- A charging contact on the back of a robot. A sprung pin of the docking station presses on it and passes up to 8 A at 29.2 V.
- Datum: the pin's nominal touch point, which is the middle of the contact.
- The pin may land 15 mm off sideways and 3 mm off in height.
- The contact of opposite polarity is centred 18 mm above or below; keep at least 5 mm of air between them.
- It is let 2 mm into an insulating plate and must stand out by at least 0.5 mm.
- Two M3 countersunk screws, heads 6.7 across, hold it 22 mm either side of the middle. Each clamps it to a brass spacer, 5 mm across, and behind one of the two a ring terminal takes the current on. Nothing may stick out for the pin to catch.
- Indoor air with traces of disinfectant fog. 240 a year.

The pin's wander sets the face. In height it needs ±3 mm plus the pin's tip, and the neighbour 18 mm away must keep its distance. A strip 11 mm high gives ±5.5 mm and leaves 7 mm of air.

Sideways, the flat between the two countersinks reaches 18.6 mm from the middle, so a pin that is 15 mm off still lands on plain metal. The strip runs on to 64 mm overall to carry the screws, with 3 mm corner radii.

Thickness is 3 mm: 2 mm sunk, 1 mm proud. It also takes the 90 degree countersinks, 6.8 mm across and 1.7 mm deep, with solid metal left below them.

Brass conducts well and can be laser-cut. Left bare it would tarnish in the fog, so it is nickel plated after drilling and tumbling.

The model, in CadQuery:

```python
"""Dock contact. z = 0 is its back; the pin touches the middle of its face, at z = 3."""

import cadquery as cq

CONTACT_W = 64
CONTACT_H = 11
CONTACT_T = 3
CONTACT_SCREW_X = 22
M3 = 3.4
SUNK_D = 6.8  # for an M3 head of ISO 10642


def pair(x, y):
    return [(-x, y), (x, y)]


result = (
    cq.Workplane("XY")
    .rect(CONTACT_W, CONTACT_H)
    .extrude(CONTACT_T)
    .edges("|Z")
    .fillet(3)
    .faces(">Z")
    .workplane(origin=(0, 0, CONTACT_T))
    .pushPoints(pair(CONTACT_SCREW_X, 0))
    .cskHole(M3, SUNK_D, 90)
)
```
